This block holds the driven end of a ball screw and takes all its thrust, 680 N either way. 800 a year, indoors.

Take x = 0 where the carriage stops, with the motor toward minus x, and z from the beam's underside.

- Beam: a seat 24.2 mm wide at z 14.5, its flanks rising to z 16. M4 threads on the centre line at x -25.5 and -16; 3 mm pin holes, 5.5 mm deep, at x -20.75, y ±8.5. The guide rail starts at x 0.5.
- Bearing: 21 mm outside, 7 wide, from x -10 to -3, axis at z 47.5. An M22 x 1 ring nut, 3 mm thick, holds its outer ring from the carriage side.
- A locknut 18.4 mm across turns with the screw from x -13 to -10.
- A 30 mm coupling turns from x -15 toward the motor.
- The carriage stops with six 8.5 mm screw heads, on a 38 mm circle around the axis.
- Its load passes at z 66.5.

All the free room is under the coupling, so the block is an L whose foot points to the motor. The guide rail can then start 0.5 mm from its face, and never holds the block off its pins.

It is milled from 6061-T6, 11.5 mm thick. From the carriage side come the M22 x 1 thread, the 21.01 mm bearing seat and a shoulder 1.5 mm thick. The 19 mm hole through the shoulder lets the locknut turn, half sunk. Under 680 N the shoulder's shear is 680 / (π x 21 x 1.5) = 7 MPa.

The foot is 30.5 x 23.8 x 10 mm, slightly narrower than the seat, so that two pins place it and not the flanks. The pins are pressed into through holes. Its top is 8 mm below the coupling, with both M4 heads sunk.

Above z 26.5 the block widens to 40 mm, which leaves metal around the ring nut and for the carriage's screw heads to stop on. The neck bends most at the foot's top: 680 x 23 = 15.6 N·m, or 30 MPa.

The model, in OpenSCAD:

```openscad
// Support block. The ring nut's face is x = 0; the foot stands in the rail seat on two dowels and points to the motor.

$fn = 96;

CLEAR = 4.5;  // M4
CBORE = 7.5;
DOWEL_PRESS = 0.015;
AXIS_H = 47.5;
EXT_W = 40;
SEAT_H = 14.5;
RAIL_W = 24;
END_H = 61;
SUPPORT_FOOT_L = 30.5;
SUPPORT_FOOT_T = 10;
SUPPORT_WING_Z = 26.5;
SUPPORT_R = 2;
SUPPORT_T = 11.5;
SUPPORT_FOOT_W = RAIL_W - 0.2;
SUPPORT_SCREWS = [-25.5, -16];
SUPPORT_GRIP = 4.5;
SUPPORT_PIN_Y = 8.5;
SEAT_PLAY = 0.01;
FIXED_D = 21;
FIXED_W = 7;
SUPPORT_THROUGH = 19;
RING_NUT_D = 22;
RING_NUT_T = 3;
RING_NUT_PITCH = 1;
RING_NUT_TAP = RING_NUT_T + 1.5 * RING_NUT_PITCH;
FIXED_SEAT = FIXED_D + SEAT_PLAY;
eps = 0.01;

SUPPORT_PINS = [for (side = [-1, 1])
    [(SUPPORT_SCREWS[0] + SUPPORT_SCREWS[1]) / 2, side * SUPPORT_PIN_Y]];

module wing_profile() {
    hull() {
        translate([-EXT_W / 2, SUPPORT_WING_Z])
            square([EXT_W, END_H - SUPPORT_WING_Z - SUPPORT_R]);
        for (side = [-1, 1])
            translate([side * (EXT_W / 2 - SUPPORT_R), END_H - SUPPORT_R])
                circle(SUPPORT_R);
    }
}

module body() {
    translate([-SUPPORT_T, 0, 0])
        rotate([90, 0, 90])
            linear_extrude(SUPPORT_T)
                wing_profile();
    translate([-SUPPORT_T, -SUPPORT_FOOT_W / 2, SEAT_H])
        cube([SUPPORT_T, SUPPORT_FOOT_W, SUPPORT_WING_Z - SEAT_H + eps]);
    translate([-SUPPORT_FOOT_L, -SUPPORT_FOOT_W / 2, SEAT_H])
        cube([SUPPORT_FOOT_L, SUPPORT_FOOT_W, SUPPORT_FOOT_T]);
}

// Bore from the face at z = 0 down to the given depth
module bore(d, depth) {
    translate([0, 0, -depth])
        cylinder(d = d, h = depth + eps);
}

difference() {
    body();

    translate([0, 0, AXIS_H])
        rotate([0, 90, 0]) {
            bore(SUPPORT_THROUGH, SUPPORT_T + eps);
            bore(FIXED_SEAT, RING_NUT_T + FIXED_W);
            bore(RING_NUT_D, RING_NUT_TAP);
        }

    for (x = SUPPORT_SCREWS)
        translate([x, 0, SEAT_H + SUPPORT_FOOT_T]) {
            bore(CLEAR, SUPPORT_FOOT_T + eps);
            bore(CBORE, SUPPORT_FOOT_T - SUPPORT_GRIP);
        }

    for (at = SUPPORT_PINS)
        translate([at[0], at[1], SEAT_H + SUPPORT_FOOT_T])
            bore(3 - DOWEL_PRESS, SUPPORT_FOOT_T + eps);
}
```
